Two of these, one each side, hold a quadcopter's camera, tilted up 25°. Datum: camera middle, x toward the tail, y up.

- Floor at y = −15, roof at y = +5, both 2 mm thick and kept 20 mm apart by standoffs. The roof begins at x = 16.5 and must clamp the plate.
- Slots 2.1 mm wide: floor, 5.1 mm long centred at x = 8; roof, 4.6 mm long centred at x = 29.75. The floor's open nose notch ends at x = −1.45.
- Nose landings: up to 150 N along x on a tab.
- M3 cross standoffs, 5 mm across: (−16.7, −9.9) and (−5, 20).
- A soft camera mount plugs in. Along the sight line it needs 5.8 mm ahead and 5.3 behind; across it, 12.3 above and 10.2 below. Its lower rear corner is cut off, 1.8 mm along the sight line and 2.7 across it.
- A receiver holder's lugs rest from x = 16.55 to 19.85, 1.5 mm below the roof's underside.
- Cables leave sideways behind the camera.
- 200 a year.

A flat plate standing in slots needs no brackets, and one pattern serves both sides. I route it from 2 mm phenolic laminate.

Tabs enter floor and roof, and a hook catches the nose notch. From foot to shoulder the plate is 20.04 mm high, 0.04 mm more than the standoffs, so at nominal size screwing down the roof clamps it. The foot reaches back under the shoulder to carry that clamp. But routing holds this height to about ±0.05 mm, and the standoffs' length varies as much, so as drawn a plate can end 0.06 mm short and sit loose. Before any are made, the shoulder must go up by 0.1 mm, to 20.14 mm above the foot. It then stands 0.04 to 0.24 mm over the standoffs, and I file down any that stands more than 0.1 mm over.

In a nose landing a tab bears on its end face, 1.5 × 2 mm. At 150 N that is 50 MPa. The corner reliefs are therefore cut into the plate's edge beside the tabs, not into the end faces.

The front edge runs round the two cross screws with a 3.5 mm radius, which leaves 1.9 mm of material outside each hole. The window for the soft mount is tilted with the camera. Behind it the plate is cut back to a waist, through which the cables leave. A notch at the front of the shoulder takes the holder's lug.

The model, in FreeCAD:

```python
"""Camera plate. Drawn flat: y here is up in the product."""

import math
import FreeCAD as App
import Part
from FreeCAD import Vector

PLATE_T = 2
STANDOFF_L = 20
SKID_H = 3  # height of the floor's underside above the ground
ARM_Z = SKID_H + PLATE_T
TOP_Z = ARM_Z + STANDOFF_L
ROOF_Z = TOP_Z + PLATE_T
M3_CLEAR = 3.2
SLOT_PLAY = 0.1  # gap between the plate and the roof's front edge
DOGBONE_R = 0.8  # relief in the corners of tabs and slots
TOP_HALF = [(-34, 0, 1.5), (-40, 6, 1), (-40, 14.5, 1.5), (-23, 14.5, 1.5), (-20.5, 12, 1.5), (-8, 12, 1.5), (-4.5, 14.5, 2), (-1, 12, 1.5), (14.5, 12, 2),
            (19, 18.5, 3), (25, 18.5, 3), (29.5, 12, 2), (58, 12, 10), (66.5, 14, 4), (71, 9, 3.5), (67.5, 4.5, 3), (58, 0, 1.5)]
CAGE_X = -56.5
CAGE_Z = 20
CAGE_TILT = 25
UPPER_BAR = (13, 16)
LOWER_BAR = (11, -16)
CAGE_RIM = 3.5  # plate round each cross standoff
CAGE_TOP_V = UPPER_BAR[1] + CAGE_RIM
TOP_FRONT_X = TOP_HALF[1][0]
CAGE_BACK_X = TOP_FRONT_X - SLOT_PLAY
LOWER_TAB = (-51, -46)
UPPER_TAB = (-29, -24.5)
NOSE_HOOK_X = -58  # the plate hooks into a notch in the nose
CAGE_NIP = 0.04  # the shoulder stands this much over the standoffs, so that the top plate clamps the cage
CAGE_FOOT_X = -31  # the foot reaches back under the shoulder
CAGE_WAIST = [(UPPER_TAB[1], TOP_Z - 4.5, 1), (-42.5, ARM_Z + 10, 3), (-42.5, ARM_Z + 4, 3), (CAGE_FOOT_X, ARM_Z + 2, 1), (CAGE_FOOT_X, ARM_Z, 0.5)]
LUG_NOTCH = (3.6, 1.5)  # long and deep, at the front of the shoulder
INSERT_PLUG = [(5.8, 12.3, 1.2), (-5.3, 12.3, 1.2), (-5.3, -7.5, 1.2), (-3.5, -10.2, 1.2), (5.8, -10.2, 1.2)]


def outline(corners):
    """A face through corners (x, y, radius), each rounded by its radius."""
    points, arcs = [Vector(x, y, 0) for x, y, _ in corners], []
    for k, (p, corner) in enumerate(zip(points, corners)):
        a, b = (points[k - 1] - p).normalize(), (points[(k + 1) % len(points)] - p).normalize()
        half, r = a.getAngle(b) / 2, corner[2]
        if half < math.radians(89.9):
            reach = r / math.tan(half)
            arcs.append((p + a * reach, p + (a + b).normalize() * (r * (1 / math.sin(half) - 1)), p + b * reach))
    edges = []
    for (start, middle, end), following in zip(arcs, arcs[1:] + arcs[:1]):
        if (end - start).Length > 1e-6:
            edges.append(Part.Arc(start, middle, end).toShape())
        edges.append(Part.LineSegment(end, following[0]).toShape())
    return Part.Face(Part.Wire(edges))


def polar(r, degrees):
    return r * math.cos(math.radians(degrees)), r * math.sin(math.radians(degrees))


def sight(u, v):
    """A place in the cage as (x, z) from the middle of the camera."""
    c, s = polar(1, CAGE_TILT)
    return -u * c + v * s, u * s + v * c


def from_cage(corners):
    """Corners given in the product's (x, z), from the middle of the camera."""
    return [(x - CAGE_X, z - CAGE_Z, r) for x, z, r in corners]


def dogbone(x, y, way_x):
    """Middle of the relief in an inside corner at x, y that is open toward way_x. It is a T-bone: the face that bears fore and aft stays whole."""
    return x + way_x * DOGBONE_R, y


def cage_outline(grow=0.0):
    """The camera plate's outline from the middle of the camera; grow makes its two nose corners and the edges between them larger."""
    rim, upper, lower = CAGE_RIM + grow, Vector(*sight(*UPPER_BAR), 0), Vector(*sight(*LOWER_BAR), 0)
    back_u = (CAGE_TOP_V * polar(1, CAGE_TILT)[1] - (CAGE_BACK_X - CAGE_X)) / polar(1, CAGE_TILT)[0]
    heel = Vector(NOSE_HOOK_X - 5 - CAGE_X, SKID_H - CAGE_Z, 0)
    turn = lambda v, degrees: App.Rotation(Vector(0, 0, 1), degrees).multVec(v)
    front = turn((upper - lower).normalize(), 90)
    under = turn((heel - lower).normalize(), -math.degrees(math.acos(CAGE_RIM / (heel - lower).Length)))
    corner = lambda centre, a, b: centre + (a + b) * (rim / (1 + a.dot(b)))
    nose_top, nose_bottom = corner(upper, front, Vector(*sight(0, 1), 0)), corner(lower, front, under)
    heel = heel + under * grow
    shoulder, notch_x, notch_z = TOP_Z + CAGE_NIP, CAGE_BACK_X + LUG_NOTCH[0], TOP_Z - LUG_NOTCH[1]
    return [(nose_top.x, nose_top.y, rim), (*sight(back_u, CAGE_TOP_V), 2),
            *from_cage([(CAGE_BACK_X, notch_z, 1), (notch_x, notch_z, 1), (notch_x, shoulder, 0.3), (UPPER_TAB[0], shoulder, 0), (UPPER_TAB[0], ROOF_Z, 0.5),
                        (UPPER_TAB[1], ROOF_Z, 0.5), *CAGE_WAIST,
                        (LOWER_TAB[1], ARM_Z, 0), (LOWER_TAB[1], SKID_H, 0.5), (LOWER_TAB[0], SKID_H, 0.5), (LOWER_TAB[0], ARM_Z, 0),
                        (NOSE_HOOK_X, ARM_Z, 0), (NOSE_HOOK_X, SKID_H, 0.5)]),
            (heel.x, heel.y, 1), (nose_bottom.x, nose_bottom.y, rim)]


reliefs = [dogbone(UPPER_TAB[0], TOP_Z + CAGE_NIP, -1), dogbone(LOWER_TAB[1], ARM_Z, 1), dogbone(LOWER_TAB[0], ARM_Z, -1), dogbone(NOSE_HOOK_X, ARM_Z, 1)]
up = Vector(0, 0, PLATE_T)
plate = outline(cage_outline()).extrude(up)
cutters = [outline([(*sight(u, v), r) for u, v, r in INSERT_PLUG]).extrude(up)]
cutters += [Part.makeCylinder(DOGBONE_R, PLATE_T, Vector(x - CAGE_X, z - CAGE_Z, 0)) for x, z in reliefs]
cutters += [Part.makeCylinder(M3_CLEAR / 2, PLATE_T, Vector(*sight(*bar), 0)) for bar in (UPPER_BAR, LOWER_BAR)]
for cutter in cutters:
    plate = plate.cut(cutter)

result = plate
Part.show(result)
```
